Fingers and clothes must be kept away from the pivot of a swinging wheel leg. There is one such opening on each side of the robot, below the deck, and each needs a cover that comes off with ordinary tools.

Zero is the front fixing thread lengthwise and the deck's top surface in height. The deck's side edge has M3 threads at 0 and 100 mm, both 4.5 mm down. A plastic cover starts at 192 mm; a lap set behind its surface has holes for 2.9 mm screws at 184 mm, at 35, 114 and 192 mm down. Deck edge and lap lie in one plane, and the leg's screw heads run about 10 mm inside it.

The leg pivots at 125 mm, 98 mm down. Its hub, 126 mm across, crosses the plane of the cover on a 250 mm radius, from 18 to 90 degrees below level, forwards. The cover carries only itself, outdoors. Four a year.

Deck edge and lap share one plane, so a flat sheet will do, and a flat sheet without a hand fits both sides. I cut it by laser from 2 mm 5052 aluminium, which stands the weather well, and paint it.

The hub sets the shape. Its inner side sweeps 250 - 63 = 187 mm from the pivot, so the panel must stay well inside that. The front edge stands 145 mm ahead of the pivot. The lower front corner is cut off at a slant, and the bottom edge lies about 126 mm below the pivot. The hub passes with room to spare at both ends of its swing.

The rear edge stops 1.5 mm short of the plastic cover, which leaves an even seam. Two 3.4 mm holes meet the deck's threads, and three 3.2 mm holes fix the rear edge to the lap. The lower front corner is unsupported and will give if leaned on.

The part in build123d (millimetres):

```python
"""Side panel. x runs to the rear and y up; the front fixing thread is at x = 100 and the deck's top at y = 388."""

import math
from collections import namedtuple
from build123d import *

DOWN = (0, 0, -1)
CLEAR = {3: 3.4, 4: 4.5, 5: 5.5, 6: 6.6, 8: 9, 10: 11}
COUNTERBORE = {3: 6.5, 4: 8, 5: 10, 6: 11, 8: 14, 10: 18}
COUNTERSINK = 2.24
Drilling = namedtuple("Drilling", "at along d depth tap thread counter sunk sink reamed", defaults=(0, 0, 0, 0, 0, False))


def grid_of(xs, ys, z):
    return [(x, y, z) for x in xs for y in ys]


def plain(points, d, depth, along=DOWN, reamed=False):
    return [Drilling(p, along, d, depth, reamed=reamed) for p in points]


def clear(points, m, depth, along=DOWN, sunk=0, sink=False):
    """Clearance holes for screws of size m, counterbored by sunk or countersunk."""
    return [Drilling(p, along, CLEAR[m], depth, counter=COUNTERBORE[m] * bool(sunk), sunk=sunk, sink=COUNTERSINK * m * sink) for p in points]


DECK_Z = 380
DECK_T = 8
DECK_TOP = DECK_Z + DECK_T
COVER_FRONT = 292
SEAM = 1.5
PANEL_T, PANEL_OUTLINE = 2, [(80, DECK_TOP, 2), (80, 235, 10), (171, 166, 5), (COVER_FRONT - SEAM, 164, 2), (COVER_FRONT - SEAM, DECK_TOP, 2)]
PANEL_LAP_HOLES = plain(grid_of((284,), (196, 274, 353), PANEL_T), 3.2, PANEL_T)
PANEL_TOP_HOLES = clear(grid_of((100, 200), (DECK_Z + DECK_T / 2 - 0.5,), PANEL_T), 3, PANEL_T)


def drill(holes):
    cutters = []
    for h in holes:
        mouth = Plane(h.at, z_dir=h.along)
        cutters.append(Solid.make_cylinder(h.d / 2, h.depth, mouth))
        if h.tap:
            cutters.append(Solid.make_cylinder(h.tap / 2, h.thread, mouth))
        if h.sunk:
            cutters.append(Solid.make_cylinder(h.counter / 2, h.sunk, mouth))
        if h.sink:
            cutters.append(Solid.make_cone(h.sink / 2, h.d / 4, (h.sink - h.d / 2) / 2, mouth))
    add(cutters, mode=Mode.SUBTRACT)


def rounded(corners):
    """The edges of a closed outline through (x, y, corner radius)."""
    points, arcs = [Vector(x, y) for x, y, _ in corners], []
    for a, b, c, (_, _, r) in zip([points[-1], *points], points, [*points[1:], points[0]], corners):
        u, v = (a - b).normalized(), (c - b).normalized()
        half = math.acos(u.dot(v)) / 2
        arcs.append((b + u * (r / math.tan(half)), b + (u + v).normalized() * (r / math.sin(half) - r), b + v * (r / math.tan(half))))
    edges = []
    for arc, following in zip(arcs, [*arcs[1:], arcs[0]]):
        if arc[0] != arc[2]:
            edges.append(Edge.make_three_point_arc(*arc))
        edges.append(Edge.make_line(arc[2], following[0]))
    return edges


def outline(corners, z=0):
    face = Face(Wire(rounded(corners)))
    return Pos(0, 0, z) * (face if face.normal_at().Z > 0 else -face)


def window(x, y, length, width, r, z=0):
    return outline([(x + i * length / 2, y + j * width / 2, r) for i, j in ((-1, -1), (1, -1), (1, 1), (-1, 1))], z)


face = outline(PANEL_OUTLINE)
t = PANEL_T
holes = PANEL_LAP_HOLES + PANEL_TOP_HOLES
windows = ()
z = 0

with BuildPart() as part:
    extrude(Pos(0, 0, z) * face, t)
    for w in windows:
        extrude(window(*w, z), t, mode=Mode.SUBTRACT)
    if holes:
        drill(holes)

result = part.part
```
